Cables pass through a robot joint along its axis, and something on the turning link has to lead them out untwisted, so that a loose coil outside takes up the motion. Design that bracket. There are two joints per robot: 200 a year.

Datum: joint axis, and the inner face of the link's end wall, with z outward. Two M5 threads in that face lie 56 mm from the axis in x, at y 2 and 16. The bracket must pass outward through a fixed bore of 70 mm, from z 5 to 50. Screw heads round that bore reach z 56, and the bracket turns over them.

The bundle is 15 mm thick. Tie it at z 12 beside the axis, and again outside the bore about 41 mm from the axis. The coil pulls with about 10 N. It is dry and enclosed, but the braid must not chafe.

With 10 N to carry, stiffness by section isn't needed; the shape only has to thread a bore and clear some screws. A strip of 2 mm DC01, laser cut and folded twice into a U-shaped bracket with both flanges to the same side, does it.

The back is 28 mm wide and stands 19 mm from the axis. Its far corner is then √(21² + 23²) = 31 mm out, so it clears the 35 mm bore radius by almost 4 mm. The foot is 43 mm long, with two 5.5 mm holes for the screws. The outer flange, 28 mm long, has its underside at z 60: 4 mm over the screw heads.

An 8 × 3 mm slot in the back and another in the outer flange take the cable ties. The bracket is tumbled before zinc plating, which rounds the laser edges that the braid would rub on.

The model, in CadQuery:

```python
"""Loop arm.

It is drawn lying on its back: x runs outward along the joint axis, and z away from that axis.
The origin is the brief's point x 19, y 9, z 30.
"""

import cadquery as cq

CLEAR = {3: 3.4, 4: 4.5, 5: 5.5, 6: 6.6, 8: 9, 10: 11, 12: 13.5, 16: 18}

LOOP_ASIDE = 9
LOOP_SCREWS = [(56, LOOP_ASIDE + v) for v in (-7, 7)]
LOOP_BACK, LOOP_TIE, LOOP_HEIGHT, LOOP_LOW_TIE = 19, 41, 62, 12  # the loop arm's back and its top tie from the joint's axis; its top and its low tie from its seat

t = 2
w, h = LOOP_HEIGHT - 6, 28
reach = w / 2
tie_high = LOOP_TIE + 6 - LOOP_BACK
screw_high = 43

# The folded sheet, with bends of inner radius t
piece = (
    cq.Workplane("XZ")
    .moveTo(-reach, 0)
    .lineTo(reach, 0)
    .tangentArcPoint((reach + 2 * t, 2 * t), relative=False)
    .lineTo(reach + 2 * t, tie_high)
    .lineTo(reach + t, tie_high)
    .lineTo(reach + t, 2 * t)
    .tangentArcPoint((reach, t), relative=False)
    .lineTo(-reach, t)
    .tangentArcPoint((-reach - t, 2 * t), relative=False)
    .lineTo(-reach - t, screw_high)
    .lineTo(-reach - 2 * t, screw_high)
    .lineTo(-reach - 2 * t, 2 * t)
    .tangentArcPoint((-reach, 0), relative=False)
    .close()
    .extrude(h / 2, both=True)
)

# Slots for the low tie and the top tie
slot = cq.Sketch().rect(8, 3).vertices().fillet(1)
low_tie = (
    cq.Workplane("XY", origin=(LOOP_LOW_TIE + 1 - LOOP_HEIGHT / 2, 0, -1))
    .placeSketch(slot)
    .extrude(t + 2)
)
top_tie = (
    cq.Workplane("YZ", origin=(reach, 0, LOOP_TIE - 7 - LOOP_BACK))
    .placeSketch(slot)
    .extrude(3 * t)
)

# Screw holes in the high flange
screws = (
    cq.Workplane("YZ", origin=(-reach, 0, 0))
    .pushPoints([(v - LOOP_ASIDE, u - LOOP_BACK) for u, v in LOOP_SCREWS])
    .circle(CLEAR[5] / 2)
    .extrude(-3 * t)
)

result = piece.cut(low_tie).cut(top_tie).cut(screws)
```
